A wooden rotor has to sit on a thin steel shaft, and this part joins them. Heights count from the top of the fixed bearing collar round the shaft.

- Shaft: 2 mm, knurled to about 2.1 mm near its top, which ends at 13.7 mm with a 0.3 mm chamfer.
- The rotor's hub is two sheets, 2.8 mm each, with 5 mm square holes. Its underside lies at 9.8 mm and its top at 15.4 mm.
- Another wooden part crosses the axis at 20.4 mm.
- The stand's deck is lowered over this part once it is on the shaft, so it has to pass the deck's 10 mm hole.
- Keep 0.8 mm clear of the collar, but stop it working out.
- Loads: 50 N push and 20 N pull by hand, along the shaft; 1 mN m drive torque; 4.7 mN m tilting from an unbalanced rotor.
- The owner presses the hub on without glue. The wood's holes vary slightly.
- 20,000 a year, indoors.

Steel wants a round press fit and wood wants a square that forgives its tolerance, so I mould both into one ABS piece.

The hub rests on a flange 9 mm across and 2 mm thick. Above it stands a square core, 4.8 mm wide, with a round rib on each face. Over the ribs it measures 5.2 mm, so they crush into the 5 mm holes. The square runs the full 5.6 mm of both sheets and resists the tilt.

The bore grips the top 8.5 mm of the shaft at 1.98 mm. Below that it opens to 2.2 mm, so the sleeve starts straight. It is closed at the top, so a push lands on the shaft's end: 50 / 1.54 mm² = 32 MPa at worst, which ABS stands.

The 4.2 mm shank ends 0.8 mm above the collar and keeps it in.

The model, in build123d:

```python
"""Hub sleeve. Between shaft and hub: its flange carries the hub's two sheets, and its ribbed square holds and drives them. The shaft runs up into the square. z = 0 is the sleeve's lower end, 0.8 above the collar's top."""

import math
from build123d import *

PLY = 2.8  # poplar sheet of a nominal 3, as sanded
CRUSH, CRUSH_RIB = 0.2, 1  # plastic holds in wood by round ribs, which press in so far over both sides
HUB_TOP = 44
WALL = 1
DRAFT = 1
LEAD_IN = 0.3
KNURL_PRESS = 0.02
PLAY = 0.2  # of the square core in the wood, and of the bore's lower part on the shaft
SHAFT_D, SHAFT_LENGTH, SHAFT_Z, END_FLOAT = 2, 37.5, 2 * WALL, 0.8
COLLAR_TOP = 25.8
SLEEVE_D, SLEEVE_Z = 4.2, COLLAR_TOP + END_FLOAT
SLEEVE_FLANGE, SLEEVE_SQUARE, SLEEVE_GRIP = (9, 2), 5, 8.5
SLEEVE_SEAT = HUB_TOP - 3 * PLY - SLEEVE_Z  # under the hub's two sheets; the third is there because HUB_TOP counts from the table, the other heights from one sheet above it


def polar(radius, degrees):
    return radius * math.cos(math.radians(degrees)), radius * math.sin(math.radians(degrees))


def lean(height):
    """What a moulded face falls back over its height."""
    return height * math.tan(math.radians(DRAFT))


def turned(points):
    """A half section (radius, z) for a revolve about z."""
    with BuildSketch(Plane.XZ) as half:
        Polygon(*points, align=None)
    return half.sketch


def peg_section(d, root, tip):
    """A peg with a lead-in at its tip."""
    return turned([(0, root), (d / 2, root), (d / 2, tip - math.copysign(LEAD_IN, tip - root)), (d / 2 - LEAD_IN, tip), (0, tip)])


def spun(section, at=(0, 0), mode=Mode.ADD):
    revolve(Pos(*at) * section, Axis((*at, 0), (0, 0, 1)), mode=mode)


def ribbed_square(side, root, tip, at=(0, 0)):
    """It goes into a square hole of that side in wood: the core has play and draft, and a straight rib on each face presses in. Both have a lead-in."""
    with BuildPart() as square:
        with BuildSketch(Plane.XY.offset(root)):
            with Locations(at):
                Rectangle(side - PLAY, side - PLAY)
        extrude(amount=tip - root, taper=DRAFT)
        chamfer(square.edges().group_by(Axis.Z)[-1 if tip > root else 0], LEAD_IN)
        for x, y in (polar((side + CRUSH - CRUSH_RIB) / 2, degrees) for degrees in range(0, 360, 90)):
            spun(peg_section(CRUSH_RIB, root, tip - math.copysign(LEAD_IN, tip - root)), (at[0] + x, at[1] + y))
    return square.part


depth, flange_r, under = SHAFT_Z + SHAFT_LENGTH - SLEEVE_Z, SLEEVE_FLANGE[0] / 2, SLEEVE_SEAT - SLEEVE_FLANGE[1]
bore_r, clear_r, grip = (SHAFT_D - KNURL_PRESS) / 2, (SHAFT_D + PLAY) / 2, depth - SLEEVE_GRIP
with BuildPart() as sleeve:
    spun(turned([(0, 0), (SLEEVE_D / 2, 0), (SLEEVE_D / 2 + lean(under), under), (flange_r, under), (flange_r, SLEEVE_SEAT), (0, SLEEVE_SEAT)]))
    add(ribbed_square(SLEEVE_SQUARE, SLEEVE_SEAT, SLEEVE_SEAT + 2 * PLY))
    spun(turned([(0, 0), (clear_r + lean(grip), 0), (clear_r, grip - LEAD_IN), (bore_r, grip), (bore_r, depth), (0, depth)]), mode=Mode.SUBTRACT)

result = sleeve.part
```
